- Last wheel before the flywheel in a push toy, and the outer half of its slip clutch. 200,000 a year.
- It turns on a 1.5 mm steel pin. Heights are in mm from the gearbox's middle plane, minus to the right.
- Below: a boss 3.2 across, face at -4.8.
- It drives an acetal pinion with 11 teeth, module 0.6, 25 degrees, 12.3 away, from -3 to 0.6. The flywheel, 10 in radius, is on that pinion's shaft from -7.1 to -3.7.
- On the same pin sits an acetal clutch pinion, underside at -2. Its four spring fingers end in round noses, 1.4 across, 6.1 from the axis, at 77.1, 102.9, 257.1 and 282.9 degrees. They should snap inward by 0.3 to 0.4 to slip.
- Another gear passes overhead from 0.3 up.
- Torque up to 0.027 Nm either way; backlash 0.12.

The gear has to thread between a flywheel and a gear that both overlap it. Its teeth lie from -2.8 to -0.4 mm, 0.9 mm above the disc and 0.7 mm below the gear overhead. Only a slim hub, 3.2 mm across, goes down beside the disc, with 0.7 mm between them.

The centres give 2 x 12.3 / 0.6 - 11 = 30 teeth. At a 9 mm pitch radius the worst torque makes only 3 N, so a face of 2.4 mm is plenty.

The clutch is a ring of notches sunk 1.6 mm into the top. The noses stand at multiples of 25.7 degrees, so 14 notches receive all four at once. The noses reach 6.8 mm from the axis and the rounded crests stand at about 6.44 mm, so each click lifts a finger by 0.36 mm. The notches are symmetrical, and the clutch slips both ways.

Nylon works with the acetal pinion and fingers. A rim of 1.4 mm remains between notches and tooth roots, over a 0.8 mm web.

CAD program (FreeCAD, mm):

```python
"""Third gear."""

import math
import FreeCAD as App
import Part
from FreeCAD import Vector

RUN = 0.2
PRESSURE, BACKLASH, DEDENDUM = math.radians(25), 0.12, 1.25
STAGES = [(0.8, 15, 11, 112), (0.6, 26, 11, 135), (0.6, 28, 11, 140), (0.6, 30, 11, 200)]  # module, wheel, pinion, direction to the next shaft: 22.4 to 1
PIN_D = 1.5
HUB_D = 3.2
THIRD_GEAR = (-4.6, -2.8, -0.4)
CLUTCH_PINION = (-2, 2, 7.1)
NOTCHES = 14
NOTCH_R = 6.83
CREST_R = 6.42


def polar(radius, angle):
    return Vector(radius * math.cos(math.radians(angle)), radius * math.sin(math.radians(angle)), 0)


def teeth():
    """Involute teeth with round roots."""
    module, count = STAGES[3][:2]
    pitch = module * count / 2
    base, root, tip = pitch * math.cos(PRESSURE), pitch - DEDENDUM * module, pitch + module
    involute = lambda r: math.sqrt((r / base) ** 2 - 1) - math.acos(base / r)
    half = lambda r: math.degrees((module * math.pi - BACKLASH) / (4 * pitch) + involute(pitch) - involute(r))
    at = lambda r, way, tooth: polar(r, 360 * tooth / count + way * half(r))
    foot = root + 0.35 * module
    middle = (foot + tip) / 2
    edges = []
    for k in range(count):
        edges += [
            Part.Arc(at(foot, -1, k), at(middle, -1, k), at(tip, -1, k)).toShape(),
            Part.LineSegment(at(tip, -1, k), at(tip, 1, k)).toShape(),
            Part.Arc(at(tip, 1, k), at(middle, 1, k), at(foot, 1, k)).toShape(),
            Part.Arc(at(foot, 1, k), polar(root, 360 * (k + 0.5) / count), at(foot, -1, k + 1)).toShape(),
        ]
    return Part.Wire(edges)


def rounded(points, corner):
    """A closed outline through the evenly spaced points, rounded at the corners."""
    part = corner / points[0].distanceToPoint(points[1])
    toward = lambda p, q: p + (q - p) * part
    edges = []
    for before, a, b in zip(points[-1:] + points[:-1], points, points[1:] + points[:1]):
        curve = Part.BezierCurve()
        curve.setPoles([toward(a, before), a, toward(a, b)])
        edges += [curve.toShape(), Part.LineSegment(toward(a, b), toward(b, a)).toShape()]
    return Part.Wire(edges)


def prism(outline, bottom, top):
    return Part.Face(outline).extrude(Vector(0, 0, top - bottom)).translated(Vector(0, 0, bottom))


low, middle, high = THIRD_GEAR
hub = Part.makeCylinder(HUB_D / 2, middle - low, Vector(0, 0, low))
wheel = prism(teeth(), middle, high)

notches = [polar((NOTCH_R, CREST_R)[k % 2], 180 * k / NOTCHES) for k in range(2 * NOTCHES)]
pocket = prism(rounded(notches, 0.25), CLUTCH_PINION[0], CLUTCH_PINION[1])

bore = Part.makeCylinder((PIN_D + RUN) / 2, high - low + 2, Vector(0, 0, low - 1))

result = hub.fuse(wheel).cut(pocket).cut(bore)
Part.show(result)
```
